- Spaces the inner rings of two 6805 ball bearings on a robot's neck shaft. A second one sits below the lower bearing and passes on a locknut's clamping force. 4,000 a year.
- Shaft: 25 mm, with a 0.5 mm chamfer at its leading end. It is pushed in last, from above, through bearings and spacer that already lie in their housing.
- Bearing inner rings: 28.8 mm outside. The spacer must touch nothing else on the bearing.
- Round the upper one lies an outer spacer, 33.5 bore and 10 long, which holds the outer rings the same distance apart. The lower one passes a 34 mm bore.
- Nobody can reach in to line it up during assembly.

Length comes first: 10 mm, the same as the outer spacer, or the locknut would load the bearings against each other. The ends are 28.6 mm across, just under the inner rings' 28.8, so they rub on nothing that stands still.

A plain tube of that size would fail at assembly. Lying loose in a 33.5 mm bore it could sit 2.4 mm off centre and block the shaft. So the middle 7 mm is a land 32.9 across. It allows only 0.3 mm of offset, and with a bore of 25.2 the shaft's chamfer picks that up and centres the spacer by itself. The land also passes the 34 mm bore, so the same part serves below the lower bearing.

It is turned from aluminium tube, bored and parted, then faced to length, since the length is the only dimension that has to be close.

The model, in build123d:

```python
"""Inner spacer. Its land keeps it in the middle of the outer spacer until the spindle comes."""

from build123d import *

PAN_BEARING = (25, 37, 7)
PAN_SPACER = 10
PAN_LIP_D = 34
SPINDLE_SHOULDER_D = 28.6


def stepped(steps, start, bore=0, edge=0.3):
    """The outline of a shaft from z = start through (diameter, up to z) steps, its outer corners chamfered."""
    profile, before = [(bore / 2, start)], 0
    for (d, end), after in zip(steps, [*(d for d, _ in steps[1:]), 0]):
        profile += [(d / 2 - edge, start), (d / 2, start + edge)] if d > before else [(d / 2, start)]
        profile += [(d / 2, end - edge), (d / 2 - edge, end)] if d > after else [(d / 2, end)]
        start, before = end, d
    return profile + [(bore / 2, start)]


OUTER_SPACER_BORE = PAN_LIP_D - 0.5
INNER_SPACER = stepped([(SPINDLE_SHOULDER_D, 1.5), (OUTER_SPACER_BORE - 0.6, PAN_SPACER - 1.5), (SPINDLE_SHOULDER_D, PAN_SPACER)], 0, PAN_BEARING[0] + 0.2, 0.2)
profile = INNER_SPACER

with BuildPart() as body:
    with BuildSketch(Plane.XZ):
        Polygon(*profile, align=None)
    revolve(axis=Axis.Z)

result = body.part
```
